- One side wall of a flapping module. R is from the robot's centre, z from the actuator's axis.
- Decks: tabs 0.9 long, 0.16 thick, at R 6.05, 8.35 and 10.65, z ±3.95.
- Back plate: one tab 7.4 high, R 5.04 to 5.20.
- Bulkhead: tabs 0.9 high at z 0 and ±2.65, R 11.92 to 12.08.
- Ribs 0.16 thick at R 7.2 and 9.5, |z| 4.03 to 4.50. Shelves 0.16 thick at z ±1.85, R 12.08 to 12.55.
- Centre bars: |z| 2.29 to 2.61, ending at R 4.60.
- A linkage ply lies flat inside one wall, R 12.08 to 12.55.
- The actuator, 6 mm across, R 5.33 to 10.57, enters sideways and stands out through the wall. Its front end, live at 1925 V, moves 0.59 mm outward and needs 0.5 mm of air.
- Load: two walls share 0.7 N of thrust at 330 Hz.
- 80 a year, kept light.

The wall is mostly a hole, because the actuator has to pass through it. A window from R 5.2 to 11.7 and 7 mm high admits the 6 mm ends. It leaves 11.70 - 11.16 = 0.54 mm in front of the live end at full travel.

Phenolic laminate of 0.16 mm insulates, is light and cuts on the laser, so the other plates join it in slots and edge notches of one flat outline. Slots are 0.22 mm wide for 0.16 mm sheet, and 1.0 mm long for 0.9 mm tabs, which leaves room for glue.

The outline is 9 mm high over the two ribs and falls to 8 mm at the ends, where no rib needs the height. The rear edge is hollowed between the two notches for the centre bars to save mass. The front edge is straight at R 12.55, where the linkage ply ends. A lug 0.25 mm long and 1.8 mm high beyond it would carry nothing and add 0.07 mm³, 2% of the wall.

CAD program (FreeCAD, mm):

```python
"""Side plate, drawn flat: x is R, y is the height z from the actuator's axis, and the sheet's thickness runs along the program's z."""

import FreeCAD as App
import Part
from FreeCAD import Vector

PLATE = 0.16
PLAY, END_PLAY = 0.06, 0.1  # glue room across and along a slot, half of it on each side of the tab; across the back plate's slot all of it lies in front
SLOT = PLATE + PLAY
FRAME_FRONT, FRAME_REAR, HORN_X, WAIST_X = 12.55, 4.6, 4.15, 4.55
FRAME_HEIGHT = 9
FRAME_END_HEIGHT = 8
WINDOW_REAR, WINDOW_FRONT, WINDOW_HEIGHT = 5.2, 11.7, 7
TAB = 0.9
SLOT_LENGTH = TAB + END_PLAY
DECK_Z = 3.95
DECK_TOP = DECK_Z + PLATE / 2
DECK_MIDDLE, DECK_PITCH = 8.35, 2.3
RIB_HEIGHT = FRAME_HEIGHT / 2 - DECK_TOP
CROWN = DECK_PITCH + SLOT
BULKHEAD_FACE = FRAME_FRONT - RIB_HEIGHT
BULKHEAD_SLOT_X = BULKHEAD_FACE - PLATE / 2
BULKHEAD_TAB_PITCH = 2.65
SHELF_Z = 1.85
BACK_HEIGHT = 7.4
CROSS_Z = 2.45  # the notches that take the centre's bars


def opening(x, y, length, height):
    """A cutter through the sheet, centred on x, y."""
    return Part.makeBox(length, height, PLATE, Vector(x - length / 2, y - height / 2, 0))


horn, sill, throat = CROSS_Z + PLATE + PLAY / 2, CROSS_Z - PLATE - PLAY / 2, FRAME_REAR + PLAY / 2
upper = [Vector(x, z, 0) for x, z in [
    (FRAME_FRONT, FRAME_END_HEIGHT / 2),
    (DECK_MIDDLE + CROWN / 2, FRAME_HEIGHT / 2), (DECK_MIDDLE - CROWN / 2, FRAME_HEIGHT / 2), (FRAME_REAR, FRAME_END_HEIGHT / 2),
    (HORN_X, horn), (throat, horn), (throat, sill), (HORN_X, sill)]]
lower = [Vector(p.x, -p.y, 0) for p in upper]
outline = Part.makePolygon(lower[::-1] + upper)
waist = Part.Arc(upper[-1], Vector(WAIST_X, 0, 0), lower[-1]).toShape()
plate = Part.Face(Part.Wire(outline.Edges + [waist])).extrude(Vector(0, 0, PLATE))

openings = [
    Part.makeBox(WINDOW_FRONT - WINDOW_REAR, WINDOW_HEIGHT, PLATE, Vector(WINDOW_REAR, -WINDOW_HEIGHT / 2, 0)),
    Part.makeBox(SLOT, BACK_HEIGHT + END_PLAY, PLATE, Vector(WINDOW_REAR - PLATE, -(BACK_HEIGHT + END_PLAY) / 2, 0)),
]
for side in (-1, 1):
    for i in (-1, 0, 1):
        openings.append(opening(DECK_MIDDLE + i * DECK_PITCH, side * DECK_Z, SLOT_LENGTH, SLOT))
    for i in (-0.5, 0.5):
        openings.append(opening(DECK_MIDDLE + i * DECK_PITCH, side * FRAME_HEIGHT / 2, SLOT, 2 * RIB_HEIGHT))
for i in (-1, 0, 1):
    openings.append(opening(BULKHEAD_SLOT_X, i * BULKHEAD_TAB_PITCH, SLOT, SLOT_LENGTH))
for side in (-1, 1):
    openings.append(opening(FRAME_FRONT, side * SHELF_Z, 2 * RIB_HEIGHT, SLOT))

result = plate.cut(openings).removeSplitter()
Part.show(result)
```
